One side wall of a small tracked robot's sealed hull. Points are (x,z) in mm: x rearward from the front axle, z up from the ground; y runs outward from the robot's middle.

- Outer face: y 151. Ends: x -52 and x 692, with 45° chins down to z 28 from z 50 and z 56. Cross plates end at y 141; M4 at (-46,62), (-46,104), (253,38), (253,110), (594,50), (594,92), (663,38), (686,97).
- Outside, axle housings: (0,75), flange 72, four M3 on 63, on the x and z axes; (655,75), flange 66, four M3 on 57, on the diagonals.
- Inside, coaxial: gear case, pilot 42, M5 at (-28,107), (28,107), (44,71), (30,43); motor, pilot 32, four M4 on 42, on the diagonals.
- Battery: M4 at x 98/336, z 54/94; cells 164x50 round (243,74) reach y 145.4; plug 15.8x8.2 at (135,74), its flange inside against y 147, M2.5 at x 122.5/147.5.
- Tensioner: M4 at (376,102), (408,102).
- Deck: z 116, M4 at x 15/215. Floor and rail: z 28, M4 at x -15/42/82.5/151/220.5/427.5/565.5/618.
- Tail cover: z 103, from x 587, out to y 147.
- 600 N on either axle at y 182; 120 N m from the gear case.
- IP65; 100 yearly.

The wall has to carry two axles and seal the hull, with neighbours on both faces and both long edges. I mill it from 6061-T6 plate and powder-coat it, with the seats masked.

The neighbours leave 10 mm of thickness. An M4 thread in the edge then has 3 mm of metal on each side. Elsewhere that thickness is only weight, so pockets cut the wall to a 1.6 mm skin. 

The battery's well is 168 x 52 mm and 8.4 mm deep. It leaves 2.8 mm behind the cells, which reach 5.6 mm in.

Each axle housing sits in a round recess 2 mm deep. The recess takes the wheel load sideways, so the M3 screws only have to clamp. Their clamp also holds the tilt: 600 N stands 33 mm out from the seat, which makes 19.8 N m and pulls under 200 N on a screw, where a tight M3 clamps with some 2 kN. The cross plates' screws are countersunk and stay clear of the moving track. At the tail, a ledge 6 mm wide at z 103 lets the cover lie inside the wall, so its seam is shielded from the side.

CAD program (CadQuery, mm):

```python
"""Right side plate."""

from math import cos, radians, sin
import cadquery as cq

AXLE_Z, WHEELBASE = 75, 655
RAIL_X = 324
ROLLER_PITCH = 69
RAIL_SCREWS = [k * ROLLER_PITCH / 2 for k in (-7, -3, 3, 7)]
PIVOT = (376, 102)
ANCHOR_X = 32
NOSE_X, TAIL_X, HULL_Y, WALL = -52, 692, 151, 10
FLOOR_Z = 28
HULL_TOP = 116
TAIL_TOP = 103
INNER_Y = HULL_Y - WALL
SKIN, REBATE = 1.6, 6  # what the plates' pockets leave, and the rear cover's ledge
SEAT_Y = HULL_Y - 2  # floor of the axle housings' recesses
COVER_X = 590
NOSE_CHIN, TAIL_CHIN = 22, 28
RIB_X, RIB_PITCH = 408, 59
CROSS_SCREWS = {"nose": [(-46, 62), (-46, 104)], "front": [(253, 38), (253, 110)], "rear": [(594, 50), (594, 92)], "tail": [(686, 97), (663, 38)]}
EDGE_Y = HULL_Y - WALL / 2
BELLY_SCREWS = [-15, 42, 151]
FLOOR_SCREWS = [618]
DECK_SCREWS = (15, 215)
BOX_X = 217
BOX_L = 224
BOX_Z = 74
BOX_H = 56
EAR_SPAN = 238
BOX_ROOM = (BOX_L - 4, BOX_H - 4, 10.5)
CELLS_U = 26
CELLS = (164, 50, 68)
EAR_SCREWS = [(BOX_X + a * EAR_SPAN / 2, BOX_Z + b * 20) for a in (-1, 1) for b in (-1, 1)]
BATTERY_PLUG = (135, 74)
PLUG_SEAT_Y = 147
XT60 = (15.8, 8.2)
XT60_EARS = [(-12.5, 0), (12.5, 0)]
FRONT_PCD, REAR_PCD, TRACK_MOTOR_PCD = 63, 57, 42
FLIPPER_EARS = [(-28, 32), (28, 32), (44, -4), (30, -32)]
PITCH = {2: 0.4, 2.5: 0.45, 3: 0.5, 4: 0.7, 5: 0.8, 6: 1, 8: 1.25}
CLEAR = {2: 2.4, 2.5: 2.9, 3: 3.4, 4: 4.5, 5: 5.5, 6: 6.6, 8: 9}


def side_view(y):
    """The plane at y, sketched in x and z; it extrudes toward -y."""
    return cq.Workplane("XZ", origin=(0, y, 0))


def pad(plane, centres, w, h, r, depth):
    """Rectangles with round corners, raised from a plane."""
    return plane.pushPoints(centres).rect(w, h).extrude(depth).edges("|Y").fillet(r)


def out(places):
    """Places in x and z, as the outer face's ZX plane takes them."""
    return [(z, x) for x, z in places]


def round_axle(x, pcd, start=0):
    angles = [radians(start + 90 * k) for k in range(4)]
    return [(x + pcd / 2 * cos(a), AXLE_Z + pcd / 2 * sin(a)) for a in angles]


def countersink(m):
    """Clearance, head diameter and angle for an ISO 10642 head."""
    return CLEAR[m], 2 * 1.12 * m, 90


def thread(m, depth):
    """A blind thread, with its core hole two pitches deeper."""
    return m - PITCH[m], m, depth, depth + 2 * PITCH[m]


face, back, deep = side_view(HULL_Y), side_view(INNER_Y), WALL - SKIN

plate = (
    face.polyline([
        (NOSE_X, HULL_TOP),
        (NOSE_X, FLOOR_Z + NOSE_CHIN),
        (NOSE_X + NOSE_CHIN, FLOOR_Z),
        (TAIL_X - TAIL_CHIN, FLOOR_Z),
        (TAIL_X, FLOOR_Z + TAIL_CHIN),
        (TAIL_X, HULL_TOP),
    ])
    .close()
    .extrude(WALL)
    .edges("|Y and >X and >Z")
    .fillet(12)
)

# pockets in the outer face
cells = [(RIB_X + (k + 0.5) * RIB_PITCH, z) for k in range(3) for z in (58, 94)] + [(RIB_X - RIB_PITCH / 2, 58)]
plate = plate.cut(pad(face, cells, RIB_PITCH - 7, 31, 5.5, deep))
plate = plate.cut(pad(face, [(BOX_X + CELLS_U, BOX_Z)], CELLS[0] + 4, *BOX_ROOM[1:], deep))  # the well for the cells
plate = plate.cut(pad(face, [BATTERY_PLUG], XT60[0] + 0.4, XT60[1] + 0.4, 2.2, WALL))

# pockets in the inner face
for at, w, h in (((72.5, 76), 41, 70), ((129.5, 52.5), 53, 23), ((129.5, 97.5), 53, 27), ((610, 70), 17, 58)):
    plate = plate.cut(pad(back, [at], w, h, 5.5, -deep))
plate = plate.cut(pad(back, [(129.5, 76)], 53, 70, 5.5, -(PLUG_SEAT_Y - INNER_Y)))
plate = plate.cut(pad(back, [(x, 36) for x in (326, 390, 464, 528)], 60, 8.6, 4.2, -deep))
plate = plate.cut(pad(back, [(TAIL_X, HULL_TOP)], 2 * (TAIL_X - COVER_X + 5), 2 * (HULL_TOP - TAIL_TOP), 4.2, -REBATE))

# holes from the outer face
plate = plate.copyWorkplane(cq.Workplane("ZX", origin=(0, HULL_Y, 0)))
for x, flange, bore, pcd, start in ((0, 72, 42, FRONT_PCD, 0), (WHEELBASE, 66, 32, REAR_PCD, 45)):
    plate = (
        plate.pushPoints(out([(x, AXLE_Z)]))
        .cboreHole(bore, flange, HULL_Y - SEAT_Y)
        .pushPoints(out(round_axle(x, pcd, start)))
        .hole(3)
    )
plate = (
    plate.pushPoints(out(round_axle(WHEELBASE, TRACK_MOTOR_PCD, 45)))
    .cboreHole(CLEAR[4], 1.5 * 4 + 1.5, HULL_Y - SEAT_Y + 4.5)
    .pushPoints(out(sum(CROSS_SCREWS.values(), [])))
    .cskHole(*countersink(4))
    .pushPoints(out([(BATTERY_PLUG[0] + u, BATTERY_PLUG[1]) for u, _ in XT60_EARS]))
    .hole(2.5)
    .pushPoints(out(EAR_SCREWS))
    .cboreHole(*thread(4, 6.2))
    .pushPoints(out([(x, AXLE_Z + z) for x, z in FLIPPER_EARS]))
    .cskHole(*countersink(5))
)

# holes from the inner face
plate = (
    plate.copyWorkplane(back)
    .pushPoints([PIVOT, (PIVOT[0] + ANCHOR_X, PIVOT[1])])
    .cskHole(*countersink(4))
)

# threads in the top and bottom edges
plate = (
    plate.copyWorkplane(cq.Workplane("XY", origin=(0, EDGE_Y, HULL_TOP)))
    .pushPoints([(x, 0) for x in DECK_SCREWS])
    .cboreHole(*thread(4, 9.5))
)
plate = (
    plate.copyWorkplane(cq.Workplane("YX", origin=(0, EDGE_Y, FLOOR_Z)))
    .pushPoints([(0, x) for x in BELLY_SCREWS + FLOOR_SCREWS + [RAIL_X + u for u in RAIL_SCREWS]])
    .cboreHole(*thread(4, 9))
)

result = plate
```
